One end of a hose reel's axle rests on this horizontal arm, on top of a 40 mm square post. From the post's centre, the bearing's 167 mm long support block is centred at 60 mm, a 6 mm thick stay stands on the outer side at 17 mm, a diagonal prop 25 mm in diameter meets the underside at 380 mm, and a castor's mounting plate closes the end at 412 mm. The bearing presses down with up to 1.3 kN when the hose is caught; when the rig lies on its wheels, the castor pushes 0.7 kN along the arm. Forty a year, for use outdoors.

Post and prop make this a beam on two supports with the bearing close to the post. The bending moment is 1.3 kN × 60 × 320 / 380 mm = 66 N m. In 40 × 40 × 3 mm box tube that gives 13 MPa, so the neighbours settle the size: 40 mm matches the post, and gives the prop's slanting end a flat face.

I saw it from 6061-T6 tube, 437 mm long with square ends. It begins 25 mm behind the post's centre. That leaves 5 mm past the post for a weld, and also supports the whole length of the bearing's block, which begins at 23.5 mm.

The far end is cut square because the castor's plate is welded across it. The wheel's push then runs straight down the tube. No holes are needed, since every neighbour is welded on.

CAD program (FreeCAD, mm):

```python
"""Far arm. It runs along z from its end behind the post, so the post's centre lies at z = 25; x points up."""

import FreeCAD as App
import Part
from FreeCAD import Vector

WALL = 3
TUBE = 40
ARM_START = 130
ARM_END = 567

length = ARM_END - ARM_START
r = 2
inner = TUBE - 2 * WALL

piece = Part.makeBox(TUBE, TUBE, length, Vector(-TUBE / 2, -TUBE / 2, 0))
corners = [e for e in piece.Edges if abs(e.BoundBox.ZLength - length) < 0.01]
piece = piece.makeFillet(r, corners)
piece = piece.cut(Part.makeBox(inner, inner, length, Vector(-inner / 2, -inner / 2, 0)))

result = piece
Part.show(result)
```
